This intermediate shaft turns a robot's forearm. It must mesh without play, by sliding lengthwise under a spring. Positions are from the front face of its rear bearing.

1. Rear ball bearing: 12 mm bore, −14 to 0 mm. The 38 N spring pushes it forward.
2. Front needle bearing: 12 mm bore, 13 mm wide, from 43 mm. Its inner ring may slide through the rollers.
3. Driven wheel: 98 teeth, module 1.25, shift −0.45 at mid-face, tapered by 2° with its large end forward. Face from 25 to 39 mm, centre distance 70 mm.
4. Input wheel: 14 mm bore, 3 to 13 mm, with a 5 mm key.
5. Feed 2.5 mm forward, 0.3 mm back.
6. Shaft torque 7 Nm, peak 18.6 Nm. Oil bath; 1,500 a year.

The pinion is cut in one piece with its shaft. With 14 teeth, its root is only 15 to 16 mm across, too little for a separate bore and key. 16MnCr5 is hobbed and case-hardened, the journals are ground and the flanks honed.

The teeth taper by 2° with the large end to the rear, so the forward push closes the mesh. They run from 22 to 40.5 mm and cover the wheel's whole face through the full feed. Peak thrust is 2.12 kN × tan 20° × tan 2° = 27 N, less than the spring's 38 N.

Necks of 16 and 14.5 mm lie below the tooth roots, which lets the hob run out. The tips are turned down toward the large end, where the growing profile shift would make them pointed. The input wheel shrinks on a 14.03 mm seat against the 16 mm shoulder.

The model, in FreeCAD:

```python
"""Roll pinion shaft."""

import math
import FreeCAD as App
import Part
from FreeCAD import Vector


def polar(radius, angle):
    return (radius * math.cos(math.radians(angle)), radius * math.sin(math.radians(angle)))


PRESSURE_ANGLE = 20
TAPER = 2
KEY_WIDTH, KEY_HEIGHT, KEY_LENGTH, KEY_SUNK = 5, 5, 10, 3
KEY_LEVEL = 6.5
NA4901_WIDTH = 13  # needle roller bearing
B4201_WIDTH = 14  # double-row ball bearing
FEED = 2.5
SHAFT_4_X = 144
NEEDLES_4 = 43

# The roll pinion's teeth
MODULE = 1.25
COUNT = 14
SHIFT = 0.45
START = 22
END = NEEDLES_4 - FEED
CONE = -TAPER
DATUM = 176 - SHAFT_4_X
TOPPED = 0.15


def shift_at(level):
    return SHIFT + (level - DATUM) * math.tan(math.radians(CONE)) / MODULE


def tip(level):
    from_small_end = (END - level) / (END - START)
    return round(MODULE * (COUNT + 2 * (1 + shift_at(level) - TOPPED * from_small_end)), 2)


def tip_cone(edge=0.5):
    """The steps of a blank over tapered teeth."""
    first, last = tip(START + edge), tip(END - edge)
    return [(first - 2 * edge, first, START + edge), (first, last, END - edge), (last, last - 2 * edge, END)]


def stepped(start, steps, edge):
    """The points (d, level) along a stepped shaft, with a chamfer on each proud corner."""
    points = []
    for k, step in enumerate(steps):
        first, last, end = step[0], step[-2], step[-1]
        before = (first - steps[k - 1][-2]) / 2 if k else math.inf
        after = (last - steps[k + 1][0]) / 2 if k + 1 < len(steps) else math.inf
        plain = len(step) == 2
        points += [(first - 2 * edge, start), (first, start + edge)] if plain and before > edge else [(first, start)]
        points += [(last, end - edge), (last - 2 * edge, end)] if plain and after > edge else [(last, end)]
        start = end
    return list(dict.fromkeys(points))


def diameter(steps, level):
    return next(step[0] for step in steps if level <= step[-1])


def half_tooth(shift, radius):
    """Half the angle that an involute tooth takes at that radius."""
    pressure = math.radians(PRESSURE_ANGLE)
    local = math.acos(min(1, MODULE * COUNT / 2 * math.cos(pressure) / radius))
    return math.degrees((math.pi / 2 + 2 * shift * math.tan(pressure)) / COUNT + math.tan(pressure) - pressure - math.tan(local) + local)


def tooth_gap(shift):
    """One flank of a gap that lies along X, from the root outward."""
    root, top = MODULE * (COUNT / 2 - 1.25 + shift), MODULE * (COUNT / 2 + 1.1 + shift)
    base = MODULE * COUNT / 2 * math.cos(math.radians(PRESSURE_ANGLE))
    radii = [root, base, 0.6 * base + 0.4 * top, top]
    return [polar(r, 180 / COUNT - half_tooth(shift, r)) for r in radii]


def gap_wire(level):
    flank = tooth_gap(shift_at(level))
    a = [Vector(u, v, level) for u, v in flank]
    b = [Vector(u, -v, level) for u, v in flank]
    outer = Vector(flank[-1][0] + 1, 0, level)
    return Part.Wire([
        Part.makeLine(b[0], a[0]),
        Part.makeLine(a[0], a[1]),
        Part.Arc(a[1], a[2], a[3]).toShape(),
        Part.makeLine(a[3], outer),
        Part.makeLine(outer, b[3]),
        Part.Arc(b[3], b[2], b[1]).toShape(),
        Part.makeLine(b[1], b[0]),
    ])


def make_key(x, level):
    """A round-ended key that lies along Z, with its bottom at x."""
    r = KEY_WIDTH / 2
    low, high = level - KEY_LENGTH / 2, level + KEY_LENGTH / 2
    profile = Part.Wire([
        Part.makeLine(Vector(x, r, low + r), Vector(x, r, high - r)),
        Part.Arc(Vector(x, r, high - r), Vector(x, 0, high), Vector(x, -r, high - r)).toShape(),
        Part.makeLine(Vector(x, -r, high - r), Vector(x, -r, low + r)),
        Part.Arc(Vector(x, -r, low + r), Vector(x, 0, low), Vector(x, r, low + r)).toShape(),
    ])
    return Part.Face(profile).extrude(Vector(KEY_HEIGHT, 0, 0))


start, end = -B4201_WIDTH, NEEDLES_4 + NA4901_WIDTH
outside = [(12.01, 0), (14.03, 13), (16, START), *tip_cone(), (14.5, NEEDLES_4), (12.01, end)]

# The profile stands on Y, where a tooth gap takes away the seam of the blank
profile = stepped(start, outside, 0.3) + [(0, end), (0, start)]
points = [Vector(0, d / 2, level) for d, level in profile]
part = Part.Face(Part.makePolygon(points + points[:1])).revolve(Vector(0, 0, 0), Vector(0, 0, 1), 360)

# The gaps of a wedged pair's gear, which have no backlash
gap = Part.makeLoft([gap_wire(START), gap_wire(END)], True, True)
for k in range(COUNT):
    part = part.cut(gap.rotated(Vector(0, 0, 0), Vector(0, 0, 1), 360 * (k + 0.5) / COUNT))

part = part.cut(make_key(round(diameter(outside, KEY_LEVEL)) / 2 - KEY_SUNK, KEY_LEVEL))

result = part
Part.show(result)
```
